One half of a 25 mm through rod for an air cylinder is wanted, 5,000 a year, from a shop that can't chrome plate. Taking its contact face on the piston as zero, it must pass inward through a piston web 14 mm thick with an 18 mm bore and pull up the other rod half, which beyond the web has an 18 mm pilot 7 mm deep and an M16 × 1.5 thread from 8 to 32 mm deep; outward it runs in a bush and lip seal that reach as far as 131.6 mm at the end of the stroke, and ends at 177 mm in an M22 × 1.5 male thread for 18 mm of yoke and a 13 mm nut. The joint is tightened to 15.6 kN and sees blows of 8.1 kN, and the threaded tip is pushed through bush and seal at assembly.

Without a plating line, the running surface has to come with the stock: C45 bar, ground, chromed and polished. Only the ends are turned and two flats milled.

The step from bar to spigot is the shoulder on the piston. A spigot of 17.96 mm passes through the web and 6 mm into the other half, so it centres all three pieces. Behind it come a relief and 18 mm of M16 thread. The relief is 13.7 mm across, or 147 mm². Preload puts 106 MPa there, and 161 MPa if the whole blow were added, well below the steel's yield.

The outer thread is 32.5 mm long, for yoke and nut. Behind it a 30° ramp starts at 21.5 mm diameter, below the thread's crest, so it lifts the rod into the bush and opens the seal's lip. Flats 21.8 mm across take a 22 mm spanner. They run out at about 132.3 mm, short of the seal at the end of the stroke.

The part in FreeCAD (millimetres):

```python
"""Stud rod. Its shoulder on the piston is z = 0."""

import math
import FreeCAD as App
import Part
from FreeCAD import Vector

STROKE = 110
ROD = 25
DEAD_LENGTH = 61  # rings, collars, bumpers and piston
LENGTH = DEAD_LENGTH + STROKE
BREAK = 0.3
LEAD_ANGLE = 20
PISTON_T = 20
PILOT_D = 18
RECESS_DEPTH = 3
ROD_D = ROD - 0.03  # piston rod bar 25 f7, sold ground, hard chromed and polished; its shank stays as sold
ROD_OUT = 43.5  # body face to tip, on the side that is drawn in
END_L, END_THREAD_L = 35.5, 32.5
END_D = 22
RELIEF = 2.3  # DIN 76 thread relief, on the diameter
THREAD_CHAMFER = 1.2
RAMP_D, RAMP_ANGLE = 21.5, 30  # it starts below the thread's crest, lifts a sagging rod into the bush and opens the rod seal's lip
FLATS, FLATS_L, FLATS_R = 21.8, 6.5, 4.5  # 22 h13, for an ISO 691 spanner; they run out short of the rod seal
STUD_D, STUD_L, STUD_RELIEF_L = 16, 18, 3  # M16 x 1.5
SPIGOT_D, SPIGOT_PAST, SPIGOT_LEAD = PILOT_D - 0.04, 6, 2  # through the piston into the other half
PISTON_WEB = PISTON_T - 2 * RECESS_DEPTH
ROD_L = (LENGTH + STROKE + 2 * ROD_OUT - PISTON_WEB) / 2
SHOULDER_Z = ROD_L - END_L
SPIGOT_L = PISTON_WEB + SPIGOT_PAST
STUD_END = SPIGOT_L + STUD_RELIEF_L + STUD_L
LEAD = math.tan(math.radians(LEAD_ANGLE))
RAMP = math.tan(math.radians(RAMP_ANGLE))


def profile(points, y=0):
    """Face through (x, z) points, parallel to the XZ plane."""
    return Part.Face(Part.makePolygon([Vector(x, y, z) for x, z in points + points[:1]]))


def rod_end_outline():
    """(radius, z) from the shank to the tip: seal ramp, shoulder, relief, thread."""
    neck, thread = (END_D - RELIEF) / 2, ROD_L - END_THREAD_L
    return [(ROD_D / 2, SHOULDER_Z - (ROD_D - RAMP_D) / 2 / RAMP), (RAMP_D / 2, SHOULDER_Z), (neck, SHOULDER_Z), (neck, thread), (END_D / 2, thread),
            (END_D / 2, ROD_L - THREAD_CHAMFER), (END_D / 2 - THREAD_CHAMFER, ROD_L)]


def spanner_flats():
    """What the two flats take off the rod; each runs out in a ramp for the rod seal."""
    rise = (ROD - FLATS) / 2
    side = profile([(FLATS / 2, SHOULDER_Z), (FLATS / 2, SHOULDER_Z - FLATS_L), (ROD / 2, SHOULDER_Z - FLATS_L - rise / RAMP), (ROD / 2, SHOULDER_Z)], -ROD / 2)
    flat = side.extrude(Vector(0, ROD, 0))
    corner = Vector(FLATS / 2, 0, SHOULDER_Z - FLATS_L)
    flat = flat.makeFillet(FLATS_R, [e for e in flat.Edges if e.CenterOfMass.distanceToPoint(corner) < 0.01])
    return [flat, flat.mirror(Vector(0, 0, 0), Vector(1, 0, 0))]


def stud_outline():
    """(radius, z) from the stud's tip to the shank: thread, relief, spigot, shoulder."""
    neck, thread = (STUD_D - RELIEF) / 2, STUD_L - STUD_END
    return [(STUD_D / 2 - THREAD_CHAMFER, -STUD_END), (STUD_D / 2, THREAD_CHAMFER - STUD_END), (STUD_D / 2, thread), (neck, thread), (neck, -SPIGOT_L),
            (SPIGOT_D / 2 - SPIGOT_LEAD * LEAD, -SPIGOT_L), (SPIGOT_D / 2, SPIGOT_LEAD - SPIGOT_L), (SPIGOT_D / 2, 0), (ROD_D / 2 - BREAK, 0), (ROD_D / 2, BREAK)]


flats = spanner_flats()
outline = profile([(0, -STUD_END), *stud_outline(), *rod_end_outline(), (0, ROD_L)])
rod = outline.revolve(Vector(0, 0, 0), Vector(0, 0, 1), 360)
rod = rod.cut(flats)

result = rod
Part.show(result)
```
